We need a collar support for the wrist of a robot hand. The hand's oval collar, half axes 30.4 × 22.4 mm, reaches 4 mm deep into the hole of a flat mounting plate, 6 mm thick, whose outline has half axes of 36 × 28. Take the plate's front face as the datum. At 3 mm in front of it the collar steps out to 31 × 23, and this shoulder must come to rest on your part. Your part sits flat on the plate, is joined to it and to the collar for good, and lengthens the hold on the collar. A handshake puts 50 N on the knuckles, 80 mm in front of the plate. Keep inside the plate's outline, so that surplus adhesive can be wiped off. Dry room, five a year.

The gap between plate and shoulder sets the thickness at 3 mm, a stock acrylic sheet. A flat oval with one oval hole is a single laser job without tooling. The laser leaves stress in the edges, which adhesive or a wipe with alcohol would craze, so the ring is cut from cast sheet, then annealed for two hours at 80 °C and cooled slowly before it is glued.

The hole has half axes of 30.6 × 22.6 mm, which leaves 0.2 mm of epoxy all round the collar. The shoulder at 31 × 23 still overlaps the edge by 0.4 mm, so the collar has a stop while the epoxy sets. The collar is about 167 mm round, so the ring adds 167 × 3 = 500 mm² of bond against the handshake's tilt.

Outside, the half axes are 34.5 × 26.5. That gives a land 3.9 mm wide to cement onto the plate, and leaves 1.5 mm of the plate showing on which to wipe the joint clean.

The model, in CadQuery:

```python
"""Wrist ring."""

import cadquery as cq

COLLAR_A = 31
COLLAR_B = 23
COLLAR_STEP = 0.6  # shoulder for the wrist ring
RING_T = 3
RING_RIM = 3.5
BOND = 0.2  # epoxy gap round the collar; the epoxy wets the shoulder too, and is wiped to a fillet of R1 on the ring
WRIST_HOLE = (COLLAR_A - COLLAR_STEP + BOND, COLLAR_B - COLLAR_STEP + BOND)

ring = (
    cq.Workplane("XY")
    .ellipse(COLLAR_A + RING_RIM, COLLAR_B + RING_RIM)
    .ellipse(*WRIST_HOLE)
    .extrude(RING_T)
)

result = ring
```
